When a camera robot travels by truck, straps hold its carriage by four lugs. This part stands each lug's end pad off the carriage's steel pedestal.

- Pedestal wall: 10 mm steel that leans 23.5° from upright, further out at the bottom. Only an upright strip 68 mm wide is free to join to.
- Pad: 60 wide, 68 high, upright, with its back face 133 mm out from the wall, measured level at the lug's centre.
- A 6 mm rib joins the underside.
- Strap pull: 3.4 kN in any direction at the pad's front face, 145 mm from the wall. This is half of 0.8 g on 860 kg.
- 120 a year.

A strap can pull sideways, where the rib doesn't help. The root then sees 3.4 × 0.145 = 0.49 kN m. A square tube of 45 × 45 × 4 mm, with its rounded corners, has a section modulus of 7.7 cm³, so the stress is 64 MPa, about a quarter of the yield of S235. A flat bar would be weak in one of the two directions; a square tube is equally strong in both.

At 45 mm it fits the free strip with room for a weld on either side, and the pad overlaps it all round.

One end is sawn square for the pad, the other at 23.5° to lie flat on the wall. The length at the centre is 133 mm. Two saw cuts from stock tube finish the part.

CAD program (build123d, mm):

```python
"""Lug tube. Its square end, at the pad, is z = 0; it runs along +z to the wall, and +y points down."""

import math
from build123d import *

BASE_Z = 795
Z = Vector(0, 0, 1)


def point(place, x=0.0, y=0.0, z=0.0):
    return (place * Pos(x, y, z)).position


def heading(place, way=Z):
    return point(place, *way) - place.position


def both(v, about=0):
    return about - v, about + v


def slab(sketch, z0, z1, at=Location(), mode=Mode.ADD, taper=0):
    """Extrudes a sketch from z0 to z1 of the place."""
    extrude(sketch.moved(at * Pos(0, 0, z0)), amount=abs(z1 - z0), dir=heading(at) * math.copysign(1, z1 - z0), mode=mode, taper=taper)


def outline(points, radius=0):
    with BuildSketch() as sketch:
        area = sum(a[0] * b[1] - a[1] * b[0] for a, b in zip(points, [*points[1:], points[0]]))
        Polygon(*(points if area > 0 else points[::-1]), align=None)
        if radius:
            fillet(sketch.vertices(), radius)
    return sketch.sketch


def oblong(xs, ys, radius=0):
    return outline([(xs[0], ys[0]), (xs[1], ys[0]), (xs[1], ys[1]), (xs[0], ys[1])], radius)


TUBE_CORNER = 6


def box_tube(w, h, wall, length):
    slab(oblong(both(w / 2), both(h / 2), TUBE_CORNER), 0, length)
    slab(oblong(both(w / 2 - wall), both(h / 2 - wall), TUBE_CORNER - wall), 0, length, mode=Mode.SUBTRACT)


DECK_Z = 280
LEAN = 23.5
SIN, COS, TAN = (f(math.radians(LEAN)) for f in (math.sin, math.cos, math.tan))
TOP_T = 15
WALL_R = 234
WALL_H = BASE_Z - TOP_T - DECK_Z
LUG_W = 45
LUG_WALL = 4
LUG_Z = 268
LUG_X = 468
LUG_ROOT = WALL_R + (WALL_H - LUG_Z) * TAN

with BuildPart() as tube:
    box_tube(LUG_W, LUG_W, LUG_WALL, LUG_X - LUG_ROOT + LUG_W)
    split(bisect_by=Plane((0, 0, LUG_X - LUG_ROOT), z_dir=(0, SIN, COS)), keep=Keep.BOTTOM)

result = tube.part
```
